A damper's eye hangs on a shaft in the fork of a prosthetic knee. It needs something on one side to keep it in the middle; the other side is already filled.

Measured from the fork's inner face along the shaft, the eye's face lies at 4.0 mm. The shaft is 10 mm in diameter. The eye is aluminium with a rounded end of 9 mm radius, and its bush is 12 mm outside. The eye rocks through roughly 125° at every deep bend, thousands of times a day at smaller angles. Side load is slight, there is no lubrication, and rain gets in. The piece is slipped into the gap before the shaft goes through. Yearly need: 2000.

A dry, wet-tolerant rubbing face under little load calls for plain acetal. It needs no grease and won't mark the aluminium.

The gap is 4.0 mm, so the ring is 3.9 mm thick: 0.1 mm lets the eye rock freely and still holds it central. The bore is 10.1 mm, loose enough for the shaft to be pushed through after the ring is in place.

The outside is 16 mm. That reaches 2 mm past the bush all round, so the thrust lands on the eye itself and not only on the bush's end, and it stays 1 mm inside the eye's rounded edge. With square edges and no other features, the ring is turned and parted from bar in one operation.

CAD program (build123d, mm):

```python
"""Eye spacer."""

from build123d import *

FORK_GAP = 20
CRANK_D = 10
MAGNET_D = 16
YOKE_T = 12


def outline(corners, plane=Plane.XZ):
    with BuildSketch(plane) as sketch:
        with BuildLine():
            for a, b in zip(corners, [*corners[1:], corners[0]]):
                RadiusArc(a[:2], b[:2], b[2]) if len(b) > 2 else Line(a[:2], b)
        make_face()
    return sketch.sketch


def ring_outline(bore, d, length, edge=0):
    outside = [(d / 2 - edge, length), (d / 2, length - edge), (d / 2, edge), (d / 2 - edge, 0)] if edge else [(d / 2, length), (d / 2, 0)]
    return [(bore / 2, 0), (bore / 2, length), *outside]


EYE_SIDE = (FORK_GAP - YOKE_T) / 2 - 0.1
EYE_SPACER = ring_outline(CRANK_D + 0.1, MAGNET_D, EYE_SIDE)
corners = EYE_SPACER

with BuildPart() as piece:
    revolve(outline(corners), Axis.Z)

result = piece.part
```
